This part locks a transceiver module in its cage and sinks to let it go. Take the axle's centre as datum, x rearward, z outward, mm.

- The cage's tongue pulls rearward with 90 N on a catch: face at x 5.15, bearing at z -0.3. The belly is at z -0.45; the catch stands 0.40 to 0.75 above it, and the tongue must ride over it from behind.
- Seats for the axle, 1.0 wide with solid rear walls at x 0.45, lie at y ±1.95 to ±3.5; a bridge covers it from z 0.45.
- A fixed rest at z -1.45, x -6.4 to -4.8, 6 wide, stops the front end.
- Release hooks, 0.3 thick at y ±3.75 to ±4.05, lift at x -5.55, z -1.1 by 0.9. They mustn't spread outward by more than 0.2.
- A spring, 0.9 inside, pushes outward at x 4.15, z -1.45.
- The tail's pocket is 4.1 wide and ends at x 7.2.

Yearly need: 500,000.

The pull passes 0.3 mm inside the axle, so it turns the part by 27 N·mm towards its rest: the harder the pull, the firmer the lock. That needs a stiff lever, and its pins, post and axle in one piece suggest a zinc casting, parted through axle and pins, with nickel.

The tail is 3.6 mm wide and 1.0 thick. With the pull 0.65 mm off its middle it sees 25 MPa of tension and 98 of bending, near 125 together, against a yield of about 220.

The post is 1.1 x 1.6 mm and 0.6 high, mid-range. Its front is square to the pull. Behind, a 45° ramp runs on across the tail's end, so the tongue rides up.

A broad bar lies on the rest. Pins of 0.7 mm stick out of it for the hooks, with 1.5 mm heads 0.15 mm outside them to stop them spreading. A pointed spigot finds the spring.

CAD program (FreeCAD, mm):

```python
"""Latch rocker. The axle's centre, the brief's datum, lies at (-2.6, 0, 11.1) here; the axes point the same way."""

import math

import FreeCAD as App
import Part
from FreeCAD import Vector

HEIGHT = 8.55
BACK = 2.1  # z of the module's face opposite the latch
BELLY = BACK + HEIGHT
CORNER_R = 0.3
DRAFT = 2
BRIDGE_X = (-3.2, -1.2)
BOSS_TOP = 12.15
PAD_TOP = BOSS_TOP - 0.6
PIVOT_X = -7.6
PIVOT_Z = 10.2
BAR_X = (-9.3, -7)
BAR_HALF = 3.6
BAR_TOP = 11
PLATE_HALF, TAIL_X, TAIL_HALF, TAIL_BEVEL, ROCKER_Z = 2.9, 3.8, 1.8, 0.15, BELLY - 1
POST_X, POST_H, POST_L, POST_W = 2.55, 0.6, 1.1, 1.6  # the latch post of SFF-8432
POST_R = 0.3
PIN_X, PIN_Z, PIN_D = PIVOT_X - 0.55, PIVOT_Z - 0.2, 0.7
KNOB_Y, KNOB_D = (4.2, 4.8), 1.5  # the pins' heads keep the release hooks from spreading outward
AXLE_X, AXLE_D, AXLE_HALF = -2.6, 0.9, 3.4
AXLE_Z = PAD_TOP - AXLE_D / 2  # beyond the cage's tongue, so that a pull presses the rocker on its rest
SPRING_X = 1.55
SPIGOT_D = 0.7
SPIGOT_H = 0.5

Y = Vector(0, 1, 0)
Z = Vector(0, 0, 1)


def across(corners, half):
    """A side view, extruded to both sides."""
    points = [Vector(x, -half, z) for x, z in corners]
    return Part.Face(Part.makePolygon(points + points[:1])).extrude(Y * (2 * half))


def outline(x0, x1, half, z, radius=0):
    """A rectangle at height z, with rounded corners if there is a radius."""
    a, b, c = x0 + radius, x1 - radius, half - radius
    centres = [Vector(b, c, z), Vector(a, c, z), Vector(a, -c, z), Vector(b, -c, z)]
    if not radius:
        return Part.makePolygon(centres + centres[:1])
    arcs = [Part.makeCircle(radius, p, Z, 90 * i, 90 * (i + 1)) for i, p in enumerate(centres)]
    edges = []
    for i, arc in enumerate(arcs):
        start = arcs[i - 1].Vertexes[-1].Point
        edges += [Part.LineSegment(start, arc.Vertexes[0].Point).toShape(), arc]
    return Part.Wire(edges)


def drafted(x0, x1, half, z, end_z, radius=0):
    """A block that narrows from z to end_z."""
    d = abs(end_z - z) * math.tan(math.radians(DRAFT))
    wide = outline(x0, x1, half, z, radius)
    narrow = outline(x0 + d, x1 - d, half - d, end_z, radius - d if radius else 0)
    return Part.makeLoft([wide, narrow], True, True)


# Bar, widest at the height of the pins
rocker = drafted(BAR_X[0], BAR_X[1], BAR_HALF, PIN_Z, ROCKER_Z, 0.2)
rocker = rocker.fuse(drafted(BAR_X[0], BAR_X[1], BAR_HALF, PIN_Z, BAR_TOP, 0.2))

# Plate and its narrower tail, which starts inside the plate
plate = drafted(PIN_X, AXLE_X, PLATE_HALF, BELLY, ROCKER_Z)
tail = drafted(BRIDGE_X[0], TAIL_X, TAIL_HALF, BELLY, ROCKER_Z, CORNER_R)
rocker = rocker.fuse(plate.fuse(tail).removeSplitter()).removeSplitter()

# Pins and their heads
pins = Part.makeCylinder(PIN_D / 2, 2 * KNOB_Y[0], Vector(PIN_X, -KNOB_Y[0], PIN_Z), Y)
rocker = rocker.fuse(pins)
for y in (-KNOB_Y[1], KNOB_Y[0]):
    knob = Part.makeCylinder(KNOB_D / 2, KNOB_Y[1] - KNOB_Y[0], Vector(PIN_X, y, PIN_Z), Y)
    rocker = rocker.fuse(knob)

# Axle on a web, and a pointed spigot for the spring
r = AXLE_D / 2
rocker = rocker.fuse(
    across(
        [(BRIDGE_X[0], BELLY), (BRIDGE_X[0], PAD_TOP - 0.15), (AXLE_X, PAD_TOP - 0.03), (AXLE_X, BELLY)],
        PLATE_HALF,
    )
)
rocker = rocker.fuse(
    Part.makeBox(r, 2 * TAIL_HALF, AXLE_Z - BELLY, Vector(AXLE_X, -TAIL_HALF, BELLY))
).removeSplitter()
rocker = rocker.fuse(
    Part.makeCylinder(r, 2 * AXLE_HALF, Vector(AXLE_X, -AXLE_HALF, AXLE_Z), Y)
).removeSplitter()
rocker = rocker.fuse(
    Part.makeCone(SPIGOT_D / 4, SPIGOT_D / 2, SPIGOT_H, Vector(SPRING_X, 0, ROCKER_Z - SPIGOT_H))
)

# Latch post: square to the pull in front; behind, a ramp of 45 degrees that runs on across the tail's end
post = Part.makeBox(POST_L, POST_W, POST_H, Vector(POST_X, -POST_W / 2, BELLY))
upright = [e for e in post.Edges if abs(e.tangentAt(e.FirstParameter).z) > 0.9]
post = post.makeFillet(POST_R, upright)
top, foot = BELLY + POST_H, BELLY - TAIL_BEVEL
rocker = rocker.fuse(post).cut(
    across([(TAIL_X, foot), (TAIL_X, top), (TAIL_X - top + foot, top)], TAIL_HALF)
)

result = rocker.removeSplitter()
Part.show(result)
```
